Each lift motor of a vertical take-off drone needs a mount that ties it to the boom's two longerons; it sees 115 N of upward thrust and 3 N m of torque, outdoors, and we need 400 a year. Taking the motor's axis and seat as datum, the motor has four M4 holes on a 40 mm circle and a foot 52 mm across, and the longerons' inner faces are 26.1 mm to each side, start 40 mm behind the axis, and have 3.4 mm holes 50 and 76 mm behind it, 7 mm below the seat. At two of the four places a cooler also hangs underneath: its flat top lies 25 mm below the seat, its M3 screws are at ±22 mm along and ±23 mm across, and the controller on it fills 66 x 36 mm, 14 mm high.

The longerons start behind the motor, so the mount is a short cantilever. I make it a fork in 6061-T6: a 4 mm plate under the motor, with two cheeks 6 mm wide and 12 mm deep that run back between the longerons.

At the first screw the moment is 115 N x 50 mm = 5.8 N m. On two 6 x 12 mm cheeks that is about 20 MPa. Each cheek has two tapped M3 holes to match the longeron, and bonding the cheeks as well takes load off the screws.

Four posts reach down 25 mm to the cooler. They are as wide as the cheeks, so 40 mm stays free between them for the 36 mm controller. The same piece serves all four motors; where no cooler hangs, the posts are idle.

It is milled from below. The fork's slot is open at the rear and has 8 mm inside corners, which a stout cutter can make.

The model, in OpenSCAD:

```openscad
// Motor mount.
// A fork between the longerons: the motor on top and, at two of the four places,
// a cooler with the controller on four posts below.

$fn = 96;
eps = 0.01;

HANDS = [-1, 1];
AXIS_Z = 215;                       // height of the longerons' screws; MOTOR_Z is the seat's
SHEET = 0.91;
LONGERON_Y = 27;
LIFT_MOTOR = [70, 49, 40];
MOTOR_Z = 222;
MOUNT_X = [-28, 84];
MOUNT_T = 4;
CHEEK_W = 6;
CHEEK_H = 12;
POST_H = 25;
MOUNT_HALF = LONGERON_Y - SHEET;
MOUNT_SCREW_X = [50, 76];
POSTS = [for (x = [-22, 22], y = [-23, 23]) [x, y]];

inner = MOUNT_HALF - CHEEK_W;

function about(middle, size) = [middle - size / 2, middle + size / 2];

// A rectangle between two x and two y.
module patch(xs, ys, radius = 0) {
    translate([min(xs) + radius, min(ys) + radius])
        offset(r = radius)
            square([abs(xs[1] - xs[0]) - 2 * radius, abs(ys[1] - ys[0]) - 2 * radius]);
}

module plate() {
    difference() {
        patch(MOUNT_X, about(0, 2 * MOUNT_HALF));
        patch([-MOUNT_X[0], MOUNT_X[1] + 20], about(0, 2 * inner), 8);
    }
}

module cheeks() {
    for (hand = HANDS)
        patch(MOUNT_X, [hand * inner, hand * MOUNT_HALF]);
}

module posts() {
    for (p = POSTS)
        patch(about(p[0], 8), [sign(p[1]) * inner, sign(p[1]) * MOUNT_HALF]);
}

// An outline extruded from the motor's seat down.
module level(depth) {
    translate([0, 0, -depth])
        linear_extrude(height = depth)
            children();
}

module motor_mount() {
    difference() {
        union() {
            level(MOUNT_T) plate();
            level(CHEEK_H) cheeks();
            level(POST_H) posts();
        }

        // motor's boss and screws
        translate([0, 0, -MOUNT_T - eps]) {
            cylinder(r = 12, h = MOUNT_T + 2 * eps);
            for (a = [45 : 90 : 315])
                rotate([0, 0, a])
                    translate([LIFT_MOTOR[2] / 2, 0, 0])
                        cylinder(r = 2.25, h = MOUNT_T + 2 * eps);
        }

        // screws in the posts' ends
        for (p = POSTS)
            translate([p[0], p[1], -POST_H - eps])
                cylinder(r = 1.5, h = 9 + eps);

        // longerons' screws
        for (x = MOUNT_SCREW_X)
            translate([x, 0, AXIS_Z - MOTOR_Z])
                rotate([90, 0, 0])
                    cylinder(r = 1.5, h = 60, center = true);
    }
}

motor_mount();
```
